Two 7.5 mm leads leave a servo motor rearward from under its tail, and this box covers their connections and must hold them against a pull; 2,000 a year, dry. Measured from the motor's rear edge and flat underside, two M3 threads lie 5 mm forward, 25 mm apart, an earth screw lies 15.2 mm forward and 9 mm off centre, and a plug 6.3 mm forward hangs 7 mm down, with 1.4 mm wires that need a 5 mm bend. From 1 mm behind the edge the box closes on a rear cover, 33 mm long, whose underside recedes at 1°; the second lead's wires come out of this cover through a grommet that ends 19.5 mm behind the edge and stands 0.8 mm below the motor's underside; each lead carries a rubber bush with a 9.9 mm neck, grooved 2.4 mm wide, and behind it a block 13 mm wide, 5 mm long and 15.3 mm tall.

Wells, bosses and two arched notches in a small shell suit a die, so it is cast in A380 with 2 mm walls, which fit the bushes' grooves. It measures 49 by 38 mm and runs from 21 mm ahead of the motor's edge, past the earth screw, to 28 mm behind it.

Plug, bend and half a wire need 7 + 5 + 0.7 = 12.7 mm, so the room is 13.5 mm deep and the box 15.5 mm.

The notches open at the rim, because the bushes come moulded on their leads and must slip in sideways. They stand 17 mm apart, which leaves 4 mm between the blocks. Between floor and rear cover each block has 13.9 mm, so the screws squeeze it by 1.4 mm. A pull draws it against the wall, since it is 2.8 to 3.5 mm wider than the notch. Behind the motor the rim slopes 1° to follow the cover. The screw heads sit in wells, 7.5 mm from the rim.

CAD program (FreeCAD, mm):

```python
"""Outlet box, drawn with its rim on z = 0, the motor's underside, and its floor up.
X points rearward from the box's middle, which lies 3.5 mm behind the motor's rear edge.
Names that end in _AT are stations along the motor, whose rear edge is at 263."""

import FreeCAD as App
import Part
from FreeCAD import Vector
from math import cos, radians, sin, tan

CLEAR = {3: 3.4, 4: 4.5, 5: 5.5}
CBORE = {3: (6.5, 3.5), 4: (8, 4.5), 5: (9.5, 5.5)}  # across, deep
FRAME_L = 200
CORE = 53
HOUSING_L = 63
GASKET_T = 1
COVER_DRAFT = 1
CAST_R = 2.2
NOTCH_DRAFT = 3
BOX_AT, BOX_L, BOX_R = 242, 49, 3.5
BOX_W, BOX_H = 38, 15.5
BOX_WALL, BOX_DRAFT, BOX_CORE_DRAFT, BOX_ROOT_R = 2, 1.25, 2.5, 1
BOX_BOSS_D, BOX_SEAT_H, BOX_GAP = 9.2, 7.5, 0.1
BOX_SCREW_PITCH = 25
BOX_SCREW_AT = 258
CABLE_PITCH = 17
CABLE_Y = -33
BUSH_NECK_D = 9.5  # as the notch holds it; the free rubber is 0.2 larger a side
HOUSING_END_AT = FRAME_L + HOUSING_L
COVER_AT = HOUSING_END_AT + GASKET_T
CABLE_DROP = -CABLE_Y - CORE / 2
BOX_HOLES = [(side * BOX_SCREW_PITCH / 2, BOX_SCREW_AT) for side in (-1, 1)]
MINUS_Z = Vector(0, 0, -1)
BOX_MID_AT = BOX_AT + BOX_L / 2
BOX_BOSSES = [(at - BOX_MID_AT, x) for x, at in BOX_HOLES]


def outline(arcs, inset, z):
    """A closed wire of arcs (x, y, radius, from, to) joined by lines, drawn in by inset.
    Arcs that run clockwise are hollows, and grow."""
    runs = []
    for x, y, r, a, b in arcs:
        r += -inset if b > a else inset
        runs.append([Vector(x + r * cos(radians(t)), y + r * sin(radians(t)), z) for t in (a, (a + b) / 2, b)])
    edges = []
    for run, following in zip(runs, runs[1:] + runs[:1]):
        edges.append(Part.Arc(*run).toShape())
        edges.append(Part.LineSegment(run[2], following[0]).toShape())
    return Part.Wire(edges)


def drafted_block(arcs, height, angle, top_r):
    """A block that narrows upward from z = 0, with its top edges rounded."""
    inset = height * tan(radians(angle))
    block = Part.makeLoft([outline(arcs, 0, 0), outline(arcs, inset, height)], True, True)
    return block.makeFillet(top_r, [e for e in block.Edges if e.CenterOfMass.z > height - 1e-3])


def outlet_box_skin():
    """All that the die's cavity forms, with the wells for the screws' heads."""
    well_r, well_l = CBORE[3][0] / 2, BOX_H - BOX_SEAT_H
    x, y = BOX_L / 2 - BOX_R, BOX_W / 2 - BOX_R
    skin = drafted_block([
        (x, y, BOX_R, 0, 90),
        (-x, y, BOX_R, 90, 180),
        (-x, -y, BOX_R, 180, 270),
        (x, -y, BOX_R, 270, 360),
    ], BOX_H, BOX_DRAFT, BOX_WALL)
    wells = [Part.makeCone(well_r, well_r + well_l * tan(radians(BOX_CORE_DRAFT)), well_l, Vector(x, y, BOX_SEAT_H))
             for x, y in BOX_BOSSES]
    return skin.cut(wells)


def bush_notch():
    """The opening for a lead's bush, standing on the box's rim."""
    neck_r = BUSH_NECK_D / 2
    foot = neck_r + CABLE_DROP * tan(radians(NOTCH_DRAFT))
    left, right = Vector(0, -neck_r, CABLE_DROP), Vector(0, neck_r, CABLE_DROP)
    sides = Part.makePolygon([left, Vector(0, -foot, 0), Vector(0, foot, 0), right])
    arch = Part.Arc(right, Vector(0, 0, CABLE_DROP + neck_r), left).toShape()
    return Part.Face(Part.Wire(sides.Edges + [arch]))


def outlet_box_core():
    """All that the die's core forms: the room, the screw holes and the bushes' notches."""
    notch, hole_r = bush_notch(), CLEAR[3] / 2
    x, y = BOX_L / 2 - BOX_WALL - CAST_R, BOX_W / 2 - BOX_WALL - CAST_R
    boss_x, boss_y, boss_r = BOX_BOSSES[0][0], BOX_SCREW_PITCH / 2, BOX_BOSS_D / 2
    front, rear = boss_x - boss_r - CAST_R, boss_x + boss_r + CAST_R
    room = drafted_block([
        (x, y, CAST_R, 0, 90),
        (rear, y, CAST_R, 90, 180),
        (boss_x, boss_y, boss_r, 0, -180),
        (front, y, CAST_R, 0, 90),
        (-x, y, CAST_R, 90, 180),
        (-x, -y, CAST_R, 180, 270),
        (front, -y, CAST_R, 270, 360),
        (boss_x, -boss_y, boss_r, 180, 0),
        (rear, -y, CAST_R, 180, 270),
        (x, -y, CAST_R, 270, 360),
    ], BOX_H - BOX_WALL, BOX_CORE_DRAFT, BOX_ROOT_R)
    holes = [Part.makeCone(hole_r + BOX_SEAT_H * tan(radians(BOX_CORE_DRAFT)), hole_r, BOX_SEAT_H, Vector(x, y, 0))
             for x, y in BOX_BOSSES]
    notches = [notch.translated(Vector(BOX_L / 2 - 2 * BOX_WALL, side * CABLE_PITCH / 2, 0)).extrude(Vector(4 * BOX_WALL, 0, 0))
               for side in (-1, 1)]
    return room.multiFuse(holes + notches)


skin, core = outlet_box_skin(), outlet_box_core()
box = skin.cut(core).removeSplitter()

# Behind the housing the rim follows the rear cover's draft
slope = tan(radians(COVER_DRAFT))
start = COVER_AT - BOX_MID_AT + BOX_GAP / slope
wedge = Part.Face(Part.makePolygon([
    Vector(start, -BOX_W, 0),
    Vector(start + BOX_L, -BOX_W, 0),
    Vector(start + BOX_L, -BOX_W, -BOX_L * slope),
    Vector(start, -BOX_W, 0),
])).extrude(Vector(0, 2 * BOX_W, 0))
rims = [f for f in box.Faces if f.CenterOfMass.z < 1e-4]
box = box.multiFuse([rim.extrude(MINUS_Z).common(wedge) for rim in rims]).removeSplitter()

result = box
Part.show(result)
```
